Input shaft of a positioner's gearbox: it takes a motor's turning to a ring gear whose axis is square to it.

- Datum: z along this shaft; the ring's axis crosses at z −14, offset 10 mm toward −x, with the ring's teeth on this shaft's +y side.
- Ring gear: 25 teeth, ratio 25:8, tooth band 45 to 57 mm across, tips 8.6 mm from this shaft's axis. Its teeth will be cut to match.
- A second gear on the ring's shaft reaches to z −0.3.
- Bearings: two taper rollers 30202 (bore 15), backs of the cones at z 20 and 51, with a 1 mm shim, 21 across, before the first.
- Preload: nut KM2 (M15 x 1) and tab washer MB2 behind the second.
- Seal: 12 mm lip seal, z 59.5 to 66.5.
- Coupling: 12 mm clamp bore, from z 75.75 to 91.25.
- Load: 2.2 N m, up to 600 rpm, both ways; grease.
- 300 a year.

Torque is small here: 2.2 N m in the 12 mm end gives 16 x 2200 / (π x 12³) = 6.5 MPa. Bearings and coupling settle the diameters; the teeth settle the material. I turn the shaft from 16MnCr5, hob it, case-harden it with the thread masked, so that the thread stays tough and the lip seal still gets a hard seat, and grind the seats.

The pinion is part of the shaft, as 8 teeth leave no room for a bore. It is cylindrical, not conical, so an ordinary hob cuts it: module 1.75, 45 degree helix, left-hand to suit the side of the offset, 22.7 mm over the tips, from z 2 to 19. That leaves 2.3 mm to the neighbouring gear. Its root, 15.4 mm, is just above the 15 mm bearing seat, so the hob runs out without touching the seat. The tooth ends form the shoulder for the shim.

The thread's relief lies at z 48.5 to 50.5, under the rear cone, so the tab washer sits on full thread. Its slot is 5 wide and 2 deep and ends where the seal begins.

The part in CadQuery (millimetres):

```python
"""Hypoid pinion. The input shaft, with the pinion cut on its end."""

import math
import cadquery as cq

LEAD_IN = 0.5  # chamfer on the shaft's end and shoulders
JOURNAL_TIGHT = 0.012
PRESSURE_ANGLE = 20
HYPOID_BACKLASH = 0.1
HYPOID_MODULE = 1.75
HYPOID_TEETH = 8
HYPOID_HELIX = -45
HYPOID_TIP_D, HYPOID_FROM, HYPOID_TO = 22.7, 2, 19
TAPER_D = 15
TAPER_REAR = 51
TAB_SLOT_W, TAB_SLOT_FLOOR, TAB_SLOT_L = 5, 5.5, 6  # in the shaft's thread, for the inner tab of a DIN 5406 MB2; it ends short of the seal
INPUT_RELIEF, INPUT_THREAD, INPUT_END_D, INPUT_END = 48.5, (50.5, 58), 12, 90  # the relief lies under the rear cone, the washer on the full thread


def polar(radius, degrees):
    return radius * math.cos(math.radians(degrees)), radius * math.sin(math.radians(degrees))


def stepped(start, *steps, bore=False, lead_in=LEAD_IN):
    """(r, z) along a shaft or bore from z = start; each step is (diameter, z of its end). Corners that stand out are chamfered."""
    way, points = -1 if bore else 1, []
    for k, (d, end) in enumerate(steps):
        for z, other, along in ((start, k - 1, 1), (end, k + 1, -1)):
            rise = way * (d - steps[other][0]) / 2 if 0 <= other < len(steps) else math.inf
            points += [(d / 2 - way * lead_in, z), (d / 2, z + along * lead_in)][::along] if rise > lead_in else [(d / 2, z)]
        start = end
    return points


def turned(outside):
    """A solid turned piece about Z; the list of (r, z) runs upward."""
    points = [(0, outside[0][1]), *outside, (0, outside[-1][1])]
    return cq.Workplane("XZ").polyline(points).close().revolve(360, (0, 0), (0, 1))


def involute(angle):
    return math.tan(angle) - angle


def pitch_radius(module, teeth, helix):
    return module * teeth / 2 / math.cos(math.radians(helix))


def half_tooth(r, module, teeth, helix=0, shift=0, thinning=0, pressure=PRESSURE_ANGLE):
    """Half the angle (radians) that an involute tooth takes up at radius r."""
    normal = math.radians(pressure)
    across = math.atan(math.tan(normal) / math.cos(math.radians(helix)))
    base = pitch_radius(module, teeth, helix) * math.cos(across)
    return (math.pi / 2 + 2 * shift * math.tan(normal) - thinning / module) / teeth + involute(across) - involute(math.acos(min(1, base / r)))


def twist(module, teeth, helix):
    """Degrees that a helical tooth turns in a millimetre."""
    return math.degrees(math.tan(math.radians(helix)) / pitch_radius(module, teeth, helix))


def helical_teeth(module, teeth, helix, shift, backlash, tip_d, z0, z1):
    """A solid helical gear; one tooth lies on +x at half its width."""
    root, tip = pitch_radius(module, teeth, helix) + (shift - 1.25) * module, tip_d / 2
    flank = [(r, math.degrees(half_tooth(r, module, teeth, helix, shift, backlash / 2))) for r in (root + (tip - root) * k / 5 for k in range(6))]
    turn, step = twist(module, teeth, helix) * (z1 - z0), 360 / teeth
    section = cq.Workplane("XY", origin=(0, 0, z0)).moveTo(*polar(root, -turn / 2 - flank[0][1]))
    for middle in (k * step - turn / 2 for k in range(teeth)):
        rising = [polar(r, middle - a) for r, a in flank]
        falling = [polar(r, middle + a) for r, a in reversed(flank)]
        section = (
            section.spline(rising[1:], includeCurrent=True)
            .threePointArc(polar(tip, middle), falling[0])
            .spline(falling[1:], includeCurrent=True)
            .threePointArc(polar(root, middle + step / 2), polar(root, middle + step - flank[0][1]))
        )
    return section.close().twistExtrude(z1 - z0, turn)


INPUT_STEPS = ((TAPER_D + JOURNAL_TIGHT, INPUT_RELIEF), (TAPER_D - 1.5, INPUT_THREAD[0]), (TAPER_D, INPUT_THREAD[1]), (INPUT_END_D, INPUT_END))


def tab_slot():
    """The slot for the tab washer, from its floor outward, at the shaft's -x side."""
    floor = cq.Plane(origin=(-TAB_SLOT_FLOOR, 0, TAPER_REAR + TAB_SLOT_L / 2), xDir=(0, 0, 1), normal=(-1, 0, 0))
    return cq.Workplane(floor).slot2D(TAB_SLOT_L + TAB_SLOT_W, TAB_SLOT_W).extrude(TAB_SLOT_W)


result = (
    helical_teeth(HYPOID_MODULE, HYPOID_TEETH, HYPOID_HELIX, 0, HYPOID_BACKLASH, HYPOID_TIP_D, HYPOID_FROM, HYPOID_TO)
    .union(turned(stepped(HYPOID_TO - 1, *INPUT_STEPS)))
    .cut(tab_slot())
)
```
